While a breaker's closing spring is being wound, its shaft must not run back by more than 18°. This wheel and a pawl see to that. The wheel also carries the roller on which the wound spring rests.

Seen from the front, from the shaft's axis, angles anticlockwise: the shaft is a 19.05 hexagon with a corner at 0°, and winds clockwise. The pawl, 4.76 thick and in the wheel's plane, points upward at 180°. Its nose has a radius of 0.8 and falls in as far as a radius of 35.7. Running back, the shaft presses on it with up to 45 N m.

The roller's stud has an 8 mm seat and is riveted in at radius 28, 194.3°; a prop loads it with 0.35 kN. Greased, 10,000 turns, 500 a year.

Twenty-four teeth give steps of 15°, inside the 18° allowed. The holding faces are radial, so the pawl is pressed end on and not thrown out. Roots lie at 35.5, just under the nose, and tips at 40. Beyond the nose's radius the face that bears is 3.5 x 4.76 = 17 mm², and 45 N m at a radius of 38 is 1.2 kN, so about 70 MPa. The roots have a radius of 0.5, smaller than the nose's 0.8, so the pawl bears on its flat end and not in the corner.

The wheel is flat, 4.76 like the pawl, and is laser-cut with all its teeth; no gear tool is needed for 500 a year. 16MnCr5 is case-hardened against wear.

The bore is a hexagon of 19.1. Its corners are rounded out to a radius of 0.8, because sharp ones could crack in the quench. The stud's hole is 8, for a press fit before riveting.

CAD program (build123d, mm):

```python
"""Ratchet wheel."""

from math import acos, cos, degrees, radians, sin, sqrt, atan2
from build123d import *

def polar(origin, radius, angle):
    return Vector(origin) + Vector(radius * cos(radians(angle)), radius * sin(radians(angle)))


def bearing(start, end):
    return degrees(atan2(end.Y - start.Y, end.X - start.X))


ZERO = Vector(0, 0)
T5 = 4.76
HEX_BAR = 19.05
RUN = 0.05
CLOSE = Vector(36, 740)
HAND = Vector(-33, 731)
MODULE, WHEEL_TEETH, PINION_TEETH, MESH_ANGLE = 2, 63, 17, 65
CAM = polar(HAND, MODULE * (WHEEL_TEETH + PINION_TEETH) / 2, MESH_ANGLE)
CAM_HEX = HEX_BAR
CHARGED = 188
STUD_SEAT = 8
RATCHET_TEETH = 24
RATCHET_ROOT = 35.5
RATCHET_TIP = 40
CATCH_R = 28
CATCH_ANGLE = bearing(CAM, CLOSE) + degrees(acos(CATCH_R / (CLOSE - CAM).length))


def outline(corners, datum=ZERO):
    """A polygon through (u, v) or (u, v, corner radius), measured from the datum."""
    points = [Vector(c[0], c[1]) - datum for c in corners]
    with BuildSketch() as sketch:
        Polygon(*points, align=None)
        for radius in {c[2] for c in corners if len(c) > 2}:
            rounded = [p for p, c in zip(points, corners) if c[2:] == (radius,)]
            fillet([v for v in sketch.vertices() if any((Vector(v) - p).length < 1e-4 for p in rounded)], radius)
    return sketch.sketch


def uv(point, *radius):
    return (point.X, point.Y, *radius)


def hexagon(flats):
    return outline([uv(polar(ZERO, flats / sqrt(3), 60 * k)) for k in range(6)])


def holes(diameter, places, datum=ZERO):
    """Through holes along z."""
    with Locations(*[Vector(p) - datum for p in places]):
        Hole(diameter / 2)


def relieved_hexagon():
    """Bore of the hardened pieces on the cam shaft: its corners are rounded out, so that the quench doesn't crack them."""
    with BuildSketch() as bore:
        add(hexagon(CAM_HEX + RUN))
        with PolarLocations(CAM_HEX / sqrt(3) - 0.6, 6):
            Circle(0.8)
    return bore.sketch


step = 360 / RATCHET_TEETH
with BuildPart() as wheel:
    extrude(outline([uv(polar(ZERO, r, step * k - 1), *blend) for k in range(RATCHET_TEETH) for r, *blend in ((RATCHET_TIP,), (RATCHET_ROOT, 0.5))]), T5)
    extrude(relieved_hexagon(), T5, mode=Mode.SUBTRACT)
    holes(STUD_SEAT, [polar(ZERO, CATCH_R, CATCH_ANGLE + CHARGED)])

result = wheel.part
```
